This plate ties a picking robot's mast and lowest shelf to its base. Sizes in mm: x from the middle, y backwards from the base's centre.
- Posts below, M8: x ±190 at y -130 and 256.
- Pedestal below the mast foot, M8: x ±36, y -256.
- Mast foot: a tongue under the plate with M8 threads at x ±78, y -254 and -206. Its upper part, 200 wide, stands in front of y -272.
- Cables rise through a way 32 x 22 centred at x 0, y -256.
- Shelf spacers on top, M4 screws: x ±86.6, y -182.1 and x ±178.5, y 186.7.
- Loads: 480 N at y 35 through the mast foot; 240 N on the spacers.
- The base is 500 x 680; stay inside it.
- Keep it light. 150 a year.

The outline is 490 x 660 mm with R45 corners, 5 and 10 mm inside the base. Laser-cut 8 mm plate of aluminium 6061-T6 makes it flat in one piece, thick enough to tap M4 for the spacers.

Four windows save about 3.2 kg. The largest leaves two strips of 45 mm between the front and rear posts, and these are the weakest place. Suppose the front posts carried nothing: the strips would then see about 102 N m, or 106 MPa. The alloy takes that, and in truth the front posts carry much of it. Every screw keeps solid plate round it.

At the front, a notch 201 mm wide clears the mast foot and a narrower one opens the cable way. The cut edges are broken by 0.3 mm on the router.

The part in CadQuery (millimetres):

```python
"""Deck."""

import cadquery as cq

CROSS_Y = (-256, -130, 256)
POST_X = 190
PEDESTAL_SCREW_X = 36
CABLE_WAY = (32, 22)
DECK_W = 490
DECK_L = 660
DECK_R = 45
DECK_T = 8
FOOT_W = 200
FOOT_BACK = -272
TONGUE_SCREWS = [(x, y) for x in (-78, 78) for y in (-254, -206)]
MAST_D = 60
MAST_Y = -310
SLOT_X = 30
POCKET_R = 8
SHELF_RIM = 16
ARM_L = 530
ARM_ROOT = 92
ARM_SPLAY = 14
ARM_T = 3
ARM_NUTS = (-175, 205)
CLEAR = {3: 3.4, 4: 4.5, 5: 5.5, 6: 6.6, 8: 9}


def past_bend(sheet, at, heading, angle, t, r=None):
    """The plane of a flange. The sheet lies on its plane, t thick; the bend starts at `at`, runs out along heading and folds up by angle."""
    centre = t + (r or t) if angle > 0 else -(r or t)
    return (
        sheet
        * cq.Location((*at, centre))
        * cq.Location((0, 0, 0), (0, 0, 1), heading - 90)
        * cq.Location((0, 0, 0), (1, 0, 0), angle)
        * cq.Location((0, 0, -centre))
    )


ARM_FOOT = cq.Location(cq.Plane((0, MAST_Y + MAST_D / 2, 0), (1, 0, 0), (0, 1, 0)))  # the spacers take the hole pattern of the bent arms that carry the upper shelves; y runs down from such a shelf's underside
ARM_MIDDLE = (ARM_ROOT + SHELF_RIM) / 2  # of the arm's foot, which passes under the upper shelf's front rim
ARM_WEB = (ARM_FOOT, (SLOT_X + 12, ARM_MIDDLE), 0, 90 - ARM_SPLAY, ARM_T)
ARM_TOP = (past_bend(*ARM_WEB), (ARM_MIDDLE - 2 * ARM_T, ARM_L / 2 + 10), 0, -90, ARM_T)
ARM_SEATS = [(past_bend(*ARM_TOP) * cq.Location((-along, 12, 0))).toTuple()[0] for along in ARM_NUTS]
SHELF_SCREWS = [(side * seat[0], seat[1]) for side in (1, -1) for seat in ARM_SEATS]
DECK_SCREWS = [(side * POST_X, y) for y in CROSS_Y[1:] for side in (-1, 1)]
PEDESTAL_SCREWS = [(side * PEDESTAL_SCREW_X, CROSS_Y[0]) for side in (-1, 1)]


def rounded_plate(width, length, radius, x=0, y=0):
    outline = cq.Sketch().rect(width, length).vertices().fillet(radius)
    return cq.Workplane("XY").placeSketch(outline).extrude(DECK_T).translate((x, y, 0))


deck = (
    rounded_plate(DECK_W, DECK_L, DECK_R)
    .cut(rounded_plate(FOOT_W + 1, 100, 4, y=FOOT_BACK + 0.5 - 100 / 2))
    .cut(rounded_plate(CABLE_WAY[0], 60, POCKET_R, y=CROSS_Y[0] + CABLE_WAY[1] / 2 - 60 / 2))
    # lightening windows
    .cut(rounded_plate(400, 220, 25, y=22))
    .cut(rounded_plate(300, 140, 25, y=228))
    .cut(rounded_plate(90, 120, 25, x=-340 / 2, y=-235))
    .cut(rounded_plate(90, 120, 25, x=340 / 2, y=-235))
)
deck = (
    deck.pushPoints(DECK_SCREWS + PEDESTAL_SCREWS + TONGUE_SCREWS)
    .circle(CLEAR[8] / 2)
    .cutBlind(DECK_T)
)
deck = deck.pushPoints(SHELF_SCREWS).circle(4 / 2).cutBlind(DECK_T)

result = deck
```
